The swivelling spout of a sink faucet, an 18 mm tube, stands on this part, which turns by hand through at least 180 degrees in a socket of the faucet's body and passes water at up to 80 °C and 10 bar. Below the datum, the top face of a 27 mm boss, the socket is 19 mm wide to a depth of 9.5 mm and 18 mm wide to 23.5 mm; two 14 x 2 mm O-rings seal in the narrower bore, and a fixed screw with a 2.8 mm plain point, 6 mm deep and ending 7.3 mm from the axis, has to keep the part from lifting, through a split slip ring of 14 x 18.6 x 1.5 mm. A load of 100 N on the spout's end, 240 mm out, bends it with 24 N m; 3,000 are made a year.

Everything here is round, so I turn it from brass bar and chrome it with the spout, which is silver-brazed into a socket 12 mm deep and 18.1 mm wide.

The spigot is 17.92 mm in the 18 mm bore. Its two grooves have a 14.8 mm root, which squeezes the O-rings by 20%. Above them a 14 mm neck gives the screw's point 0.3 mm of clearance. The slip ring lies on the shoulder below the point, so lift is taken on plastic and not by metal rubbing on metal. If the outlet is blocked at 10 bar, that lift is 254 N.

The neck is the weakest place. With a 9 mm waterway through it, 24,000 / 223 mm³ gives at most 108 MPa, so I keep the bore no larger. A 27.5 mm flange rests on the boss, and a cone narrows from it to 21 mm at the tube.

The model, in CadQuery:

```python
"""Spout foot."""

import cadquery as cq

BOSS_D = 27
SPOUT_BOSS_Z = 36
SCREW_Z = 30
SOCKET_D = 18
SOCKET_Z = 12.5
MOUTH_D = 19
SPOUT_D = 18
FOOT_H = 17
SPOUT_Z = 5
FOOT_RINGS, FOOT_BORE, FOOT_NECK = (-13, -18.5), 9, 14
POINT_D = 2.8
SLIP_T = 1.5
SLIP_Z = SCREW_Z - SPOUT_BOSS_Z - POINT_D / 2 - 0.1 - SLIP_T


def profile(*corners):
    """Half the section of a round piece, from corners (diameter, z)."""
    return cq.Workplane("XZ").polyline([(d / 2, z) for d, z in corners]).close()


def groove(root, z, cord):
    """An O-ring groove centred on z."""
    return (
        cq.Workplane("XY", origin=(0, 0, z - 0.7 * cord))
        .circle(root / 2 + 1.5 * cord)
        .circle(root / 2)
        .extrude(1.4 * cord)
    )


d, end, slot = SOCKET_D - 0.08, SOCKET_Z + 0.5 - SPOUT_BOSS_Z, SCREW_Z - SPOUT_BOSS_Z
foot = profile(
    (0, end), (d - 1.2, end), (d, end + 0.6), (d, SLIP_Z), (FOOT_NECK, SLIP_Z), (FOOT_NECK, slot + 1.7),
    (MOUTH_D - 0.15, slot + 1.7), (MOUTH_D - 0.15, 0),
    (BOSS_D + 0.5, 0), (BOSS_D + 0.5, 1), (21, FOOT_H), (0, FOOT_H),
).revolve(360, (0, 0), (0, 1))  # spigot, neck, flange and cone; the O-ring grooves are cut next
for z in FOOT_RINGS:
    foot = foot.cut(groove(14.8, z, 2))

result = foot.faces(">Z").workplane().cboreHole(FOOT_BORE, SPOUT_D + 0.1, FOOT_H - SPOUT_Z)
```
